This is the rear wall of a 3D camera, and it must hold two imagers and a projector still relative to each other. From the middle of its lower edge: imagers sit at 76 mm left and right and the projector 8 mm left, each on two M3 screws 18 mm apart and 24 mm up. Two M5 screws, 70 mm to each side and 81 mm up, hang it on a 30 mm beam that covers its back above 66 mm. End walls take M3 screws at 98 mm to each side, 18 and 52 mm up. A board needs four M3 threads, 76 × 28 mm apart, centred 22 mm left and 72 mm up. The lid above is 204 mm wide, 93 mm up, and its fan removes 18 W. An M12 cable socket must be reachable from behind. 120 a year.

Any bend between the imagers spoils the measurement, so all three optical units screw to one flat plate. It is 6061, 5 mm thick, 204 × 93 mm, and milled. The beam's screws are 70 mm out and the imagers 76 mm, so the imagers' centres overhang them by only 6 mm.

Imagers, projector and end walls are held from behind through 3.4 mm holes. The board's M3 threads are cut in the plate itself.

The beam hides everything above 66 mm, so whatever must stay open lies lower. The M12 socket's thread is at 40 mm. A row of eleven 5.5 mm holes at 46 mm lets air in for the fan, about 260 mm² in all, and spreads it from the left imager past the projector.

CAD program (OpenSCAD, mm):

```openscad
// Camera back. The stiff plate that carries the optics.

$fn = 96;

CLEAR_3 = 3.4;
CLEAR_5 = 5.5;

CAMERA = [204, 96, 52];  // along the beam, high, deep
CAMERA_BACK = 5;
CAMERA_END = 8;
CAMERA_TOP = 3;
IMAGER_X = [-76, 76];
PROJECTOR_X = -8;
CAMERA_MOUNTS = [[-70, 81], [70, 81]];
CAMERA_BOARD_AT = [-22, 72];
CAMERA_BOARD_HOLES = grid(76, 28);
CAMERA_SOCKET_AT = [42, 40];

CAMERA_WALL = CAMERA[1] - CAMERA_TOP;
END_X = [for (s = [1, -1]) s * (CAMERA[0] - CAMERA_END) / 2];
END_BACK = [18, 52];
OPTICS_SCREWS = [for (x = concat(IMAGER_X, [PROJECTOR_X]), s = [1, -1]) [x + s * 9, 24]];
AIR_HOLES = [for (x = [-80 : 10 : 20]) [x, 46]];  // the fan draws its air through these

function grid(a, b) = [for (p = [[1, -1], [1, 1], [-1, 1], [-1, -1]]) [p[0] * a / 2, p[1] * b / 2]];

module oblong(a, b, r) {
    offset(r = r)
        square([a - 2 * r, b - 2 * r], center = true);
}

module holes(points, d) {
    for (p = points)
        translate(p)
            circle(d = d);
}

linear_extrude(height = CAMERA_BACK)
    difference() {
        translate([0, CAMERA_WALL / 2])
            oblong(CAMERA[0], CAMERA_WALL, 1);

        holes([for (x = END_X, y = END_BACK) [x, y]], CLEAR_3);
        holes(OPTICS_SCREWS, CLEAR_3);
        holes(CAMERA_MOUNTS, CLEAR_5);
        translate(CAMERA_BOARD_AT)
            holes(CAMERA_BOARD_HOLES, 3);  // M3
        holes([CAMERA_SOCKET_AT], 12);  // M12
        holes(AIR_HOLES, CLEAR_5);
    }
```
